- Closes the dirt bin of a robot vacuum. The user also lifts the bin by it and opens it at every emptying.
- Datum: bin's rim, z = 0; centre line x = 0; bin's front face y = 0.
- Bin: 172 x 48 mm with 12 mm corners, plus a tail 50 wide with a round end at y = 119.5. Its wall is straight for 3 mm below the rim.
- Pads 16 mm wide on the bin's ends, at y = 24, reach x = ±86.9 and end at z = -13.
- Filter: felt 94 mm wide at y = 35.5 to 37.5, standing 0.4 mm above the rim.
- Robot's lid: presses down at z = 1.5, near the front corners and the tail's end.
- Room: 2 mm round the bin; at the pads, over a width of 24 mm, out to x = ±91 and down to z = -18.
- Bin with dirt: 0.2 kg.
- The user should see how full it is.
- 50,000 a year.

The fill level must show, so the cover is transparent ABS, injection moulded. Its plate is 1.5 mm thick and ends where the lid presses. A skirt overlaps the rim with 0.2 mm of play, and the plate squeezes the top edge of the filter's felt.

There is no room for a handle under the lid. Two wells, 20 x 24 mm and 11 deep, leave a 12 mm bridge to hold between finger and thumb.

A hook at each end snaps under the bin's pads. The arms are 14 mm wide, 1.4 thick and 13 long. Bending one by its 0.8 mm barb strains it by 1.5 x 1.4 x 0.8/13² = 1%, which suits frequent opening. A window above each barb lets the mould form it without a slide.

CAD program (CadQuery, mm):

```python
"""Bin cover. Here the bin's rim lies at z = 65 and its front face at y = -4.5."""

from math import radians, tan
import cadquery as cq

SIDES = (-1, 1)
THIN = 1.6
DRAFT, RIB_DRAFT = 1, 0.5
PLAY = 0.2
FAN_Y = 90
BIN_HALF = 86
BIN_FRONT = -4.5
BIN_BACK = 43.5
BIN_CORNER = 12
BIN_WALL = 1.5
BIN_RIM = 65
BIN_TAIL_R = 25
BIN_LAND = 3
BIN_MID, COVER_HOOK_X, COVER_HOOK_W, COVER_CATCH_Z = (BIN_FRONT + BIN_BACK) / 2, BIN_HALF + 1, 14, 52
GRIP_WELLS, GRIP_SIZE, GRIP_DEPTH = [(s * 16, 15.5) for s in SIDES], (20, 24), 11


def lean(height, angle=DRAFT):
    return abs(height) * tan(radians(angle))


def snap_hook(width, reach, barb=0.7, thick=1.2, back=31):
    """An arm that rises from the origin, with a barb toward +y that starts at reach; both its slopes lead."""
    face, tip, crest = lean(reach, RIB_DRAFT), reach + 3 * barb + 0.5, reach + lean(barb, back)
    sides = cq.Workplane("XY").rect(width, 6 * thick).extrude(tip, taper=RIB_DRAFT)
    return (
        cq.Workplane("YZ")
        .polyline([(-thick, 0), (0, 0), (face, reach), (barb, crest), (barb, crest + 0.5), (0, tip), (lean(tip, RIB_DRAFT) - thick, tip)])
        .close()
        .extrude(width / 2, both=True)
        .intersect(sides)
    )


def bin_outline(grow=0):
    """The bin's box and its round tail in one outline."""
    half, tail = BIN_HALF + grow, BIN_TAIL_R + grow
    front, back, end = BIN_FRONT - grow, BIN_BACK + grow, FAN_Y + BIN_TAIL_R + grow
    points = [(-half, front), (half, front), (half, back), (tail, back), (tail, end), (-tail, end), (-tail, back), (-half, back)]
    return (
        cq.Sketch()
        .polygon(points + points[:1])
        .vertices("<X or >X")
        .fillet(BIN_CORNER + grow)
        .reset()
        .vertices(">Y")
        .fillet(tail - 0.5)
        .reset()
    )


def grip_well(x, y, z, grow=0):
    """A drafted block that narrows downward from height z."""
    w, h = [size + 2 * grow for size in GRIP_SIZE]
    outline = cq.Sketch().rect(h, w).vertices().fillet(4 + grow).reset()
    return cq.Workplane("YX", origin=(x, y, z)).placeSketch(outline).extrude(GRIP_DEPTH, taper=DRAFT)


def make_bin_cover():
    cover = (
        cq.Workplane("XY", origin=(0, 0, BIN_RIM - BIN_LAND + 0.2))
        .placeSketch(bin_outline(THIN))
        .extrude(BIN_WALL + BIN_LAND - 0.2, taper=DRAFT)
    )
    cover = cover.cut(
        cq.Workplane("XY", origin=(0, 0, BIN_RIM - BIN_LAND)).placeSketch(bin_outline(PLAY)).extrude(BIN_LAND)
    )

    # two wells for finger and thumb, by which the bin is lifted
    for x, y in GRIP_WELLS:
        cover = cover.union(grip_well(x, y, BIN_RIM, BIN_WALL))
        cover = cover.cut(grip_well(x, y, BIN_RIM + BIN_WALL))

    # a hook at each end snaps under a pad of the bin
    hook = snap_hook(COVER_HOOK_W, BIN_RIM - COVER_CATCH_Z + 0.05, 0.8, 1.4).rotate((0, 0, 0), (0, 1, 0), 180)
    for s in SIDES:
        place = (s * COVER_HOOK_X, BIN_MID, BIN_RIM)
        base = cq.Workplane("XY", origin=place)
        cover = (
            cover.union(base.rect(3, COVER_HOOK_W + 8).extrude(BIN_WALL))
            .cut(base.rect(3, COVER_HOOK_W + 3.2).extrude(-BIN_LAND))
            .union(hook.rotate((0, 0, 0), (0, 0, 1), s * 90).translate(place))
            .cut(base.pushPoints([(-s * 1.1 / 2, 0)]).rect(1.1, COVER_HOOK_W).extrude(BIN_WALL))
        )
    return cover


result = make_bin_cover()
```
